Please design the anchor that holds the end of an extension spring beside a steel plate on a lamp arm. There are four on each lamp, so 240,000 a year.

Datum: the anchor's seat. This is either the plate itself or an 8 mm disc spring lying on it, which the screw squeezes with only 105 N. An M3 screw passes through plate and anchor and clamps them; its head is 5.6 mm across. The screw's length allows the head to sit up to 8.8 mm from the seat.

The spring's end loop is 1 mm wire, 6.5 mm inside, and open, so that it can be hooked on. Its centre must stay 6.5 mm from the seat, so that the coils clear the plate. The loop pulls sideways with up to 30 N and works to and fro round the anchor as the arm moves. It must not wander off. The anchor is in plain view, indoors.

The screw already gives the fixing, so the anchor can be a plain sleeve over it. It is cold headed from C10C steel, and the groove is turned afterwards, as heading can't form an undercut. It is then nickel plated, because wire rubs on it and it shows.

The bore is 3.2 mm for the M3 screw, and the outside is 6.5 mm, which gives the screw's head a full seat. The sleeve is 8.5 mm long, within the screw's reach.

A groove, 1.6 mm wide and 5.2 mm across at its floor, is centred 6.5 mm from the seat. It leaves the 1 mm wire free to turn but holds it sideways between shoulders 0.65 mm high. Outside the groove a 1.2 mm land remains.

The pull bends the sleeve most at its seat: 30 × 6.5 / 25.4 = 8 MPa, so strength is no concern while the screw is tight. A disc spring presses with only 105 N, close to the bore, and so resists 105 × 1.6 = 168 N mm of the pull's 30 × 6.5 = 195 N mm. There the sleeve can rock slightly, and the screw takes the bending. Even alone, its 2.39 mm core would see 195 / 1.34 = 146 MPa, less than half the 320 MPa yield of a class 4.8 screw.

CAD program (OpenSCAD, mm):

```openscad
// Short sleeve.

$fn = 96;

TUBE = 8;
HOLE_M3 = 3.2;
PLATE_T = 1.5;
WASHER_T = 0.8;
GAP = TUBE + 2 * WASHER_T;
PLATE_OUT = GAP / 2 + PLATE_T;
ANCHOR_D = 6.5;
GROOVE_D = 5.2;
GROOVE_W = 1.6;
GROOVE_IN = 2;
ANCHOR_END = 14.8;
SHORT_SLEEVE = ANCHOR_END - PLATE_OUT;

eps = 0.01;

// A spring's groove in an anchor, as a ring to cut away.
module groove(z) {
    translate([0, 0, z - GROOVE_W / 2])
        linear_extrude(GROOVE_W)
            difference() {
                circle(d = ANCHOR_D + 2);
                circle(d = GROOVE_D);
            }
}

length = SHORT_SLEEVE;

difference() {
    cylinder(d = ANCHOR_D, h = length);
    translate([0, 0, -eps])
        cylinder(d = HOLE_M3, h = length + 2 * eps);
    groove(length - GROOVE_IN);
}
```
